- Straight landing leg under the boom of a multirotor, two per aircraft.
- Datum: the boom's axis, measured downward.
- Upper end: a socket bored 20.2 mm, open at 60 and closed at 22. An M4 wing screw crosses it at 42, parallel to the boom.
- Lower end: a rubber ferrule for 20 mm tube, whose sole is 8 thick. The ground is at 431.
- Loads: 680 N along the leg in a hard landing; 100 N sideways at the foot when the aircraft is dragged in its trailer.
- Taken off by hand for storage.
- Stands in mud and water. 40 a year.

Socket and ferrule both call for a 20 mm round, so a piece of drawn tube does the job with two saw cuts and one drilled hole.

Its length is 431 - 22 - 8 = 401 mm. The top then butts against the closed end of the socket, and the landing load goes straight into it. The wing screw only keeps the leg from dropping out. Its 4.5 mm hole lies 20 mm from the top, inside the socket, where the tube is supported.

The sideways pull decides the wall. At the socket's mouth it makes 100 N x 371 mm = 37 N m. A 1.5 mm wall has 375 mm³, so the stress is 99 MPa, far below the yield of 7075-T6. The 680 N along the axis adds under 8 MPa. Anodising protects the tube from wet soil.

CAD program (build123d, mm):

```python
"""Boom leg. z = 0 is its top end, 22 below the boom's axis; z points up, x along the boom."""

from build123d import *

BOOM_Z, FEET_Z = 552, 121
M4_CLEAR = 4.5
LEG_D = 20
LEG_WALL = 1.5
LEG_TOP = 22
LEG_PIN = 42
FOOT_SOLE = 8
LEG_L = BOOM_Z - LEG_TOP - FEET_Z - FOOT_SOLE
ADD = Mode.ADD
CUT = Mode.SUBTRACT
ON_BASE = (Align.CENTER, Align.CENTER, Align.MIN)


def rod(d, start, end, mode=ADD, end_d=None):
    """A cylinder, or a cone that ends at end_d."""
    way = Vector(end) - Vector(start)
    with Locations(Plane(start, z_dir=way)):
        if end_d is None:
            Cylinder(d / 2, way.length, align=ON_BASE, mode=mode)
        else:
            Cone(d / 2, end_d / 2, way.length, align=ON_BASE, mode=mode)


with BuildPart() as part:
    rod(LEG_D, (0, 0, 0), (0, 0, -LEG_L))
    rod(LEG_D - 2 * LEG_WALL, (0, 0, 0), (0, 0, -LEG_L), CUT)
    rod(M4_CLEAR, (-LEG_D, 0, LEG_TOP - LEG_PIN), (LEG_D, 0, LEG_TOP - LEG_PIN), CUT)

result = part.part
```
